Behind each aimable nozzle of an air shower, one part backs the springs of the ball's seat and clamps the nozzle to its wall panel. Depths run inward from the panel's front face, radii from the nozzle's axis.

- The panel is 1.2 mm thick, with a 140 mm hole.
- A foam ring, 170 mm outside and 150 mm inside, lies on the panel's back. It is 4 mm thick and must be squeezed to 2.8 mm.
- The nozzle's front is a dish. Its rim, 160 mm across, lies on the panel's front face; behind the rim the dish narrows from 136 mm across to 102 mm at depth 28 mm, where its floor lies.
- Three M5 studs are welded to the back of the dish's floor at radius 44 mm, 120° apart, and end at depth 63 mm. Spacers 8 mm across surround them, stand on their 1 mm flanges and end at depth 54 mm.
- A spring 10.5 mm across surrounds each spacer. It pushes with 8 N when it ends at depth 54 mm.
- The ball, 70 mm across, is centred at depth 38 mm. It swivels 22.5° and takes its air from behind.
- Free room: 200 mm across, to depth 80 mm.
- Filtered air, up to 600 Pa.
- 2,400 pieces a year.

Two faces at fixed depths are wanted: one at 54 mm for spacers and springs, and one at 1.2 + 2.8 = 4 mm for the foam. A round cup with a flange joins them in one piece.

The cup's floor rests on the three spacers, so tightening the nuts can't change the springs' length or the foam's squeeze. The foam pushes the cup back, and through the studs this holds the nozzle's front against the panel.

The floor has a 70 mm hole, so the ball swivels through it and draws its air there. Its flat part runs from radius 35 to 52 mm, and the springs need 38.75 to 49.25 mm. Three 5.5 mm holes pass the studs. The wall then widens to a flange 170 mm across, whose flat part starts just inside the foam's 75 mm inner radius.

A round shape in 0.8 mm sheet suits metal spinning, which needs only a simple former. Stainless 304 needs no paint that could flake into the clean air.

The part in CadQuery (millimetres):

```python
"""Nozzle retainer."""

import math
import cadquery as cq

T = 1.2
CLEAR = {3: 3.4, 4: 4.5, 5: 5.5, 6: 6.6, 8: 9, 10: 11}  # clearance holes
STUD_FLANGE_T = 1
TAPE_T = 4
TAPE_SQUEEZE = 1.2
NOZZLE_T = 0.8
DISH_H = 28
BALL_R = 35
SPACER_L = 25
RETAINER_Z = DISH_H + STUD_FLANGE_T + SPACER_L
RETAINER_D, RETAINER_MOUTH_R, RETAINER_FLOOR_R, RETAINER_BENDS = 170, 72, 55, (4, 3)
NOZZLE_STUDS = (44, 3, 90)  # radius, count and first angle of the circle


def strip(path, t, radii):
    """Section of folded sheet. The path runs along one face, with the metal on its left; radii: inside, bend by bend."""
    points = [cq.Vector(*p) for p in path]
    ways = [(b - a).normalized() for a, b in zip(points, points[1:])]
    lefts = [cq.Vector(-w.y, w.x) * t for w in ways]
    near, far = [], []  # start and end of each bend, on the two faces
    for k, (a, b) in enumerate(zip(ways, ways[1:])):
        turn = math.atan2(a.cross(b).z, a.dot(b))
        setback = (radii[k] + t * (turn > 0)) * math.tan(abs(turn) / 2)
        start = points[k + 1] - a * setback
        end = points[k + 1] + b * setback
        near.append((start, end))
        far.append((start + lefts[k], end + lefts[k + 1]))

    section = cq.Workplane("XZ").moveTo(points[0].x, points[0].y)
    for start, end in near:
        section = section.lineTo(start.x, start.y).tangentArcPoint((end.x, end.y), relative=False)
    last = points[-1] + lefts[-1]
    section = section.lineTo(points[-1].x, points[-1].y).lineTo(last.x, last.y)
    for start, end in reversed(far):
        section = section.lineTo(end.x, end.y).tangentArcPoint((start.x, start.y), relative=False)
    first = points[0] + lefts[0]
    return section.lineTo(first.x, first.y).close()


rim = T + TAPE_T - TAPE_SQUEEZE
cup = strip(
    [(BALL_R, RETAINER_Z), (RETAINER_FLOOR_R, RETAINER_Z), (RETAINER_MOUTH_R, rim), (RETAINER_D / 2, rim)],
    NOZZLE_T,
    RETAINER_BENDS,
).revolve(360, (0, 0, 0), (0, 1, 0))

stud_r, stud_count, stud_angle = NOZZLE_STUDS
holes = (
    cq.Workplane("XY", origin=(0, 0, RETAINER_Z - 1))
    .polarArray(stud_r, stud_angle, 360, stud_count)
    .circle(CLEAR[5] / 2)
    .extrude(NOZZLE_T + 2)
)

result = cup.cut(holes)
```
